Pressed by a thumb, this pin stops a milling spindle while the cutter is tightened with 12 N m. Heights are radii from the spindle's axis.

The spindle carries a 27 mm disc with four notches, 8.4 mm wide, whose floors lie at 10.8. Round it is a steel tube with a 34 mm bore and a flat outside at 24.2, drilled 6.5 mm for the pin. Above, a plastic button has a 3.9 mm blind hole from 27.6 to 34 and is pressed on last. A spring with a 7 mm inside pushes the button outward.

Released, the pin must clear the disc by at least 0.4 mm at 25,000 rpm, and it must never fly out. It can be put in from inside the tube. Make 20,000 a year.

The pin needs a stop against the spring, and since it goes in from inside, a head can be that stop. The head is 8 mm across and 2.5 mm long. It meets the tube's bore at radius 16.5, which leaves its tip at 14.0, 0.5 mm clear of the disc. A push of 3.2 mm takes it to the notch's floor.

The disc pushes sideways at about radius 12.2, so 12 N m gives 980 N. Over the 4.8 mm to the bore this bends the 6.45 mm shank at 180 MPa. Case-hardened 16MnCr5 carries that and resists wear at the notch.

The diameters step from 8 to 6.45 to 4 mm with no undercut, so the pin is cold headed from wire, then hardened and ground on the shank. The 4 mm stud is knurled for the button and ends at radius 33, 1 mm short of its hole's floor.

The part in OpenSCAD (millimetres):

```openscad
// Lock pin.

$fn = 96;

CHAMBER_D = 34;
PIN_D = 6.5;
PIN_PLAY = 0.05;
PIN_HEAD = 8;
PIN_HEAD_L = 2.5;
STUD_D = 4;
STUD_R = 27.6;
PIN_TOP = 33;
PIN_SEAT = sqrt(pow(CHAMBER_D, 2) - pow(PIN_HEAD, 2)) / 2;

// The solid of revolution about X with this outline of [x, radius].
module turned(points) {
    rotate([0, 90, 0])
        rotate_extrude()
            polygon([for (p = points) [p[1], p[0]]]);
}

function pin_outline(shank = PIN_D - PIN_PLAY) =
    let (tip = PIN_SEAT - PIN_HEAD_L)
    [
        [tip, 0],
        [tip, PIN_HEAD / 2 - 0.3],
        [tip + 0.3, PIN_HEAD / 2],
        [PIN_SEAT, PIN_HEAD / 2],
        [PIN_SEAT, shank / 2],
        [STUD_R - 0.4, shank / 2],
        [STUD_R, STUD_D / 2],
        [PIN_TOP - 0.4, STUD_D / 2],
        [PIN_TOP, STUD_D / 2 - 0.2],
        [PIN_TOP, 0]
    ];

turned(pin_outline());
```
